In a robot's elbow a plastic cable sleeve sticks out through a belt pulley, and its free end needs steadying. The same piece has to carry a cable clip.

Datum: the pulley's axis and the flat Ø63 mm wall behind it; w is the distance from that wall, v up, u sideways, mm.

- Fixing: four M3 screws through the piece and the 7 mm wall into the reducer behind it, on Ø54 at 101.25, 123.75, 146.25 and 168.75° from +u. They are four of the sixteen that hold the forearm; the other twelve hold it while the piece is off.
- Pulley: Ø42, turning, out to w 20.5. Its belt runs down to a motor 48 below.
- Sleeve: Ø18.3, ends at w 25.5, turns ±190°.
- Clip: one M3 screw at (−13.5, 4), seat at w 33.5.

It goes on after the belt is tensioned. In service it comes off and on again with 4.5 mm leads in the sleeve. Load is the leads' tug only. 5,000 a year.

The screws lie in one quarter of the circle, so the bracket stands in that quarter only and leaves the belt and most of the pulley in view. It is milled from 6061 in two set-ups: a curved foot 24.5 mm high and a 3 mm plate are one solid piece, and no joint can work loose.

The foot is hollowed to Ø45, which clears the pulley by 1.5 mm. The plate begins at w 21.5, 1 mm beyond the pulley's end, and carries an eye of Ø18.8 round the sleeve. With 0.25 mm all round, the sleeve turns freely but can't whip.

A 6 mm gap in the eye lets the 4.5 mm leads slip through one by one, so the bracket goes on and off without unplugging them. A Ø7 boss rises 9 mm from the plate to the clip's seat. The piece is tumbled to take the edges off.

The part in CadQuery (millimetres):

```python
"""J4 bracket. x and y are u and v; z = 0 is the plate's outer face, and z grows toward the wall: z = 24.5 - w."""

import math
import cadquery as cq

PITCH = {3: 0.5}
CLEAR = {3: 3.4}
HUB_BOLTS = (54, 16, 3)  # the J4 reducer's hub: bolt circle, count, thread
SLEEVE_D = 18.4
J4_WALL, J4_MOTOR_X = 55.5, 31  # rear face of the wall that carries the J4 reducer; the motor's flange
CLIP_AT, CLIP, CLIP_REACH = (13.5, -26, 4), (13.6, 1.7, 9), 12.5  # the middle of the elbow's P-clip; its bore, wall and width; from there to its screw

J4_WALL_FACE = 63  # diameter of the face under the hub's screws and the bracket
BRACKET_HIGH, BRACKET_T, BRACKET_ROOM, BRACKET_EYE, BRACKET_GAP, BRACKET_HOLE = J4_WALL - J4_MOTOR_X, 3, 45, 26, 6, SLEEVE_D + 0.4
BRACKET_BOSS, BRACKET_BOSS_D = (CLIP_AT[1] + CLIP_REACH, CLIP_AT[2], CLIP_AT[0] + CLIP[0] / 2 + CLIP[1] - J4_MOTOR_X), 7
BRACKET_SCREWS = (4, 5, 6, 7)  # the hub's screws that pass through it: twelve hold the forearm when it is off


def bracket_outline():
    """The quarter plate and the eye round the sleeve, at full height."""
    r = J4_WALL_FACE / 2 - 0.1
    eye = cq.Workplane("XY").circle(BRACKET_EYE / 2).extrude(BRACKET_HIGH)
    return (
        cq.Workplane("XY")
        .lineTo(0, r)
        .threePointArc((-r * math.sqrt(0.5), r * math.sqrt(0.5)), (-r, 0))
        .close()
        .extrude(BRACKET_HIGH)
        .union(eye)
        .edges("|Z")
        .filter(lambda e: e.Center().x < 1 and math.hypot(e.Center().x, e.Center().y) < BRACKET_ROOM / 2)
        .fillet(7)
    )


boss = cq.Workplane("XY", origin=BRACKET_BOSS).circle(BRACKET_BOSS_D / 2).extrude(-BRACKET_BOSS[2])
room = cq.Workplane("XY", origin=(0, 0, BRACKET_T)).circle(BRACKET_ROOM / 2).extrude(BRACKET_HIGH)
sleeve_hole = cq.Workplane("XY").circle(BRACKET_HOLE / 2).extrude(BRACKET_T)
gap = cq.Workplane("XY").center(0, -BRACKET_EYE / 2).rect(BRACKET_GAP, BRACKET_EYE).extrude(BRACKET_T)

bolt_circle, count, thread = HUB_BOLTS
hub_screws = (
    cq.Workplane("XY", origin=(0, 0, BRACKET_HIGH))
    .polarArray(bolt_circle / 2, (BRACKET_SCREWS[0] + 0.5) * 360 / count, 360 / count, len(BRACKET_SCREWS), fill=False)
    .circle(CLEAR[thread] / 2)
    .extrude(-(BRACKET_HIGH + 0.5))
)

# M3, 8 deep, with the tap drill's hole and its point beyond the thread
d, depth = 3, 8
drill, drill_depth = d - PITCH[d], depth + 3 * PITCH[d]
clip_screw = (
    cq.Workplane("XZ", origin=BRACKET_BOSS)
    .polyline([(0, 0), (d / 2, 0), (d / 2, depth), (drill / 2, depth), (drill / 2, drill_depth), (0, drill_depth + 0.18 * drill)])
    .close()
    .revolve(360, (0, 0, 0), (0, 1, 0))
)

bracket = (
    bracket_outline()
    .union(boss)
    .cut(room)
    .cut(sleeve_hole)
    .cut(gap)
    .cut(hub_screws)
    .cut(clip_screw)
)

result = bracket
```
